A plumber steadies a basin wrench by the lower end of its steel shaft, often with wet hands. This piece covers that end.

- Shaft: 12 mm across, with its end corner rounded to 4.5 mm. Measure from the shaft's end.
- A 6 mm crossbar passes through the shaft 24 mm from the end, square to it. It goes in after this piece and stays in for good.
- The bar slides by hand, and must then stay where it is left. This piece has to provide that light hold.
- The bar's ends widen to 7.2 mm and stop against the shaft's 6.2 mm hole; this piece must yield to them there.
- Cover at least 85 mm of the shaft, for a whole hand.
- No glue, and no turning on the shaft.
- Needed: 50,000 a year.

A soft, stretchy material does three of these jobs at once: it holds the shaft, holds the bar and gives way to the bar's widened ends. I use TPE, injection moulded over a core.

The bore is 11.6 mm and stretches over the 12 mm shaft. The bar, passing through both, stops the sleeve from turning or pulling off, so no glue is needed. The cross holes are 5.9 mm and hug the 6 mm bar lightly. They lie along the mould's pull, so they need no side action.

The sleeve is 100 mm long, of which 98.5 mm covers the shaft. Its side wall runs from 1.4 mm at the mouth to 1.9 mm near the closed end, even enough to mould well. The end itself is 1.5 mm thick and follows the shaft's rounded corner, so the wall does not thin there.

The part in CadQuery (millimetres):

```python
"""Grip, drawn along y with its closed end down.

The origin is on the shaft's axis, 248 mm above the shaft's lower end, which lies at y = -248.
"""

import cadquery as cq

SHAFT_D, SHAFT_L = 12, 254
SHAFT_END = SHAFT_D / 2 - SHAFT_L
SHAFT_END_R = 4.5
BAR_Y = -224
GRIP_L, GRIP_MOUTH_D, GRIP_END_D, GRIP_END_WALL = 100, 14.4, 15.4, 1.5
GRIP_BORE, GRIP_HOLE = 11.6, 5.9  # as moulded; they stretch over shaft and T-bar

end = SHAFT_END - GRIP_END_WALL
mouth = end + GRIP_L

outside = (
    cq.Sketch()
    .polygon([(0, end), (GRIP_END_D / 2, end), (GRIP_MOUTH_D / 2, mouth), (0, mouth), (0, end)])
    .vertices(">X")
    .fillet(SHAFT_END_R + GRIP_END_WALL)
)
inside = (
    cq.Sketch()
    .polygon([(0, SHAFT_END), (GRIP_BORE / 2, SHAFT_END), (GRIP_BORE / 2, mouth), (0, mouth), (0, SHAFT_END)])
    .vertices(">X and <Y")
    .fillet(SHAFT_END_R)
)

bore = cq.Workplane("XY").placeSketch(inside).revolve(360, (0, 0, 0), (0, 1, 0))
bar_hole = (
    cq.Workplane("YZ", origin=(0, BAR_Y, 0))
    .circle(GRIP_HOLE / 2)
    .extrude(GRIP_END_D, both=True)
)

result = (
    cq.Workplane("XY")
    .placeSketch(outside)
    .revolve(360, (0, 0, 0), (0, 1, 0))
    .cut(bore)
    .cut(bar_hole)
)
```
